- The end of a robot arm: grippers bolt to it, and a small circuit board lives inside. 500 a year.
- Datum: shoulder of the last joint's output, z = 0; tool face at z = -43.
- Joint: 76 round, spigot 11.5 long: 62 h6 for the first 6.5, then a 59.9 tip with an O-ring of 1.5 cord, 9.3 from the shoulder. Eight radial M3 threads 3.75 from the shoulder, the first at 22.5°, a 3 mm pin at 0°. M3 × 8 screws; a band 7.5 wide covers them.
- Tool: ISO 9409-1-50-4-M6, threads at 45°, pin hole at 0°.
- Socket: M8 × 1 thread at 0°, z = -22.5; stands 11 beyond its seat and must end within 50 of the axis.
- Board: 55 across, on three 4 mm pillars with M2.5 studs at radius 23, at 90°, 180° and 270°. Its converter sheds heat through a soft 12 × 12 pad, 5 thick when free.
- Load: 5 kg within 50 mm of the face's centre; 36 N m peak twist. Splash.

The standard face and the round joint suit a lathe, so I turn the flange from 6061-T6 bar, mill the face's reliefs and the socket's flat, and anodise it.

The tool face is a 63 mm pad, 6 mm high. Three reliefs cut into it at 90°, 180° and 270°, between the M6 threads; the fourth side stays whole for the 6 H7 pin hole. Behind it lies a room 58 mm wide for the board. The floor between that room and the 31.5 recess is 7 mm thick. The M6 tap drills end 4 mm short of the room, so splash can't follow a screw in.

The pillars squeeze the converter's pad from 5 to 4 mm, and the flange itself becomes the heat sink. The M8 socket screws through a 7 mm wall on a flat 36 mm from the axis, and so ends at 47 mm. The open end is a 62 H6 socket with eight screw pockets under the band. From 6.7 mm down, a ramp narrows it to 60 mm and squeezes the spigot's O-ring, which keeps splash out of the joint.

CAD program (FreeCAD, mm):

```python
"""Tool flange."""

import math
import FreeCAD as App
import Part
from FreeCAD import Vector

TOOL_FACE = 97  # from the axis of the joint before the last
r, seam_z, branch, collar, band = 38, -54, 43.5, 51, 1.5
spigot_r, spigot, fit = 31, 11.5, 6.5
seam_screws, screw, seam_screw_at = 8, 3, 3.75  # seam under the band
METRIC = {2.5: (0.45, 2.05, 2.9, 4.5, 2, 5), 3: (0.5, 2.5, 3.4, 5.5, 2.5, 5.8), 6: (1, 5, 6.6, 10, 5, 11)}
LEAD_IN = 0.5  # chamfer of spigots and seats
PIN_SLOT, PIN_SLOT_DEEP = 3.04, 4.5
POCKET_R = 2.5  # corner of the flat-floored pocket that each of a seam's screws sits in
TIP_STEP, RAMP, RAMP_ANGLE = 1, 0.7, 30  # the joint's O-ring sits on the spigot's thinner tip, passes the screw holes untouched and is squeezed by a ramp
RIB_ANGLES = (45, 135, 225, 315)
band_wide = collar - branch
tip_r = spigot_r - TIP_STEP
head_r = r - band - screw - 0.2  # where the heads of a seam's screws bear
pocket_wide, pocket_deep = METRIC[screw][5] + 2 * POCKET_R, seam_screw_at + METRIC[screw][5] / 2
seam_angles = [(k + 0.5) * 360 / seam_screws for k in range(seam_screws)]
TOOL_Z = -TOOL_FACE - seam_z
TOOL_PAD_D, TOOL_PAD, TOOL_RELIEF_R, TOOL_RELIEF, TOOL_CORNER = 63, 6, 22.3, 60, 3.5
TOOL_RELIEFS = (90, 180, 270)
TOOL_CIRCLE, TOOL_THREAD, TOOL_RECESS_D, TOOL_PIN, TOOL_DEEP = 50, 6, 31.5, 6, 6
TOOL_ROOM_R, TOOL_FLOOR_Z = 29, -30
TOOL_FLAT_X = 36
TOOL_FLAT = (-34, -10)
TOOL_PORT_Z = -22.5
TOOL_PILLAR_R = 23
TOOL_PILLAR_ANGLES = (90, 180, 270)
TOOL_PILLAR_THREAD = (3.8, 5)
ORIGIN = Vector(0, 0, 0)
UP = Vector(0, 0, 1)
DOWN = Vector(0, 0, -1)


def polar(radius, angle, z=0):
    return Vector(radius * math.cos(math.radians(angle)), radius * math.sin(math.radians(angle)), z)


def round_piece(*corners):
    """A round piece about the z axis, from the (r, z) corners of its half section."""
    points = [Vector(x, 0, z) for x, z in corners]
    section = Part.Face(Part.makePolygon(points + points[:1]))
    return section.revolve(ORIGIN, UP, 360)


def tapped_hole(d, thread, drilled, place, way):
    """A thread running from its place, over its tap drill's hole."""
    return [
        Part.makeCylinder(d / 2, thread, place, way),
        Part.makeCylinder(METRIC[d][1] / 2, drilled, place, way),
    ]


def ramp_z():
    """Where the ramp in a collar's socket begins and ends."""
    return -fit - 0.2, -fit - 0.2 - RAMP / math.tan(math.radians(RAMP_ANGLE))


def collar_cuts():
    """What is cut for a seam's collar, whose end lies on z = 0: band seat, stepped socket, a pocket and a hole for each screw, and the pin's slot.
    The screws pull the collar onto its close spigot, and friction carries the seam's load."""
    (ledge, throat), floor = ramp_z(), -spigot - 0.5
    cuts = [
        round_piece((r - band, -band_wide), (r + 1, -band_wide), (r + 1, 1), (r - band, 1)),
        round_piece((0, 1), (spigot_r + LEAD_IN + 1, 1), (spigot_r, -LEAD_IN), (spigot_r, ledge), (tip_r + RAMP, ledge), (tip_r, throat), (tip_r, floor), (0, floor)),
    ]
    pocket = Part.makeBox(4 * POCKET_R, pocket_wide, pocket_deep, Vector(head_r, -pocket_wide / 2, -pocket_deep))
    upright = [e for e in pocket.Edges if abs(e.CenterOfMass.z + pocket_deep / 2) < 0.01]
    pocket = pocket.makeFillet(POCKET_R, upright)
    for a in seam_angles:
        cuts.append(pocket.rotated(ORIGIN, UP, a))
        cuts.append(Part.makeCylinder(METRIC[screw][2] / 2, head_r - spigot_r + 1, polar(head_r, a, -seam_screw_at), polar(-1, a)))
    cuts.append(Part.makeBox(r - spigot_r + 1, PIN_SLOT, PIN_SLOT_DEEP + 1, Vector(spigot_r - 1, -PIN_SLOT / 2, -PIN_SLOT_DEEP)))
    return cuts


def tool_pad():
    """The raised face with its three reliefs."""
    base = Vector(0, 0, TOOL_Z)
    core = Part.makeCylinder(TOOL_RELIEF_R, TOOL_PAD, base)
    wedge = Part.makeCylinder(TOOL_PAD_D, TOOL_PAD, base, UP, TOOL_RELIEF)
    pad = Part.makeCylinder(TOOL_PAD_D / 2, TOOL_PAD, base)
    for way in TOOL_RELIEFS:
        pad = pad.cut(wedge.rotated(ORIGIN, UP, way - TOOL_RELIEF / 2).cut(core))
    pad = pad.removeSplitter()
    corners = [e for e in pad.Edges if abs(e.CenterOfMass.z - TOOL_Z - TOOL_PAD / 2) < 0.01 and abs(e.CenterOfMass.y) > 1]
    return pad.makeFillet(TOOL_CORNER, corners)


body = TOOL_Z + TOOL_PAD
part = round_piece((0, body), (r - LEAD_IN, body), (r, body + LEAD_IN), (r, 0), (TOOL_ROOM_R, 0), (TOOL_ROOM_R, TOOL_FLOOR_Z), (0, TOOL_FLOOR_Z))
part = part.fuse(tool_pad()).removeSplitter()

cuts = [round_piece((0, TOOL_Z), (TOOL_RECESS_D / 2 + 0.3, TOOL_Z), (TOOL_RECESS_D / 2, TOOL_Z + 0.3), (TOOL_RECESS_D / 2, TOOL_Z + TOOL_DEEP), (0, TOOL_Z + TOOL_DEEP))]
for a in RIB_ANGLES:
    cuts += tapped_hole(TOOL_THREAD, TOOL_DEEP, TOOL_DEEP + 3, polar(TOOL_CIRCLE / 2, a, TOOL_Z), UP)
cuts.append(Part.makeCylinder(TOOL_PIN / 2, TOOL_DEEP + 0.6, Vector(TOOL_CIRCLE / 2, 0, TOOL_Z)))
for a in TOOL_PILLAR_ANGLES:
    cuts += tapped_hole(2.5, *TOOL_PILLAR_THREAD, polar(TOOL_PILLAR_R, a, TOOL_FLOOR_Z), DOWN)
cuts.append(Part.makeBox(5, 30, TOOL_FLAT[1] - TOOL_FLAT[0], Vector(TOOL_FLAT_X, -15, TOOL_FLAT[0])))
cuts.append(Part.makeCylinder(8 / 2, TOOL_FLAT_X - TOOL_ROOM_R + 1, Vector(TOOL_FLAT_X, 0, TOOL_PORT_Z), Vector(-1, 0, 0)))  # M8 x 1
part = part.cut(cuts)
part = part.cut(collar_cuts())

result = part.removeSplitter()
Part.show(result)
```
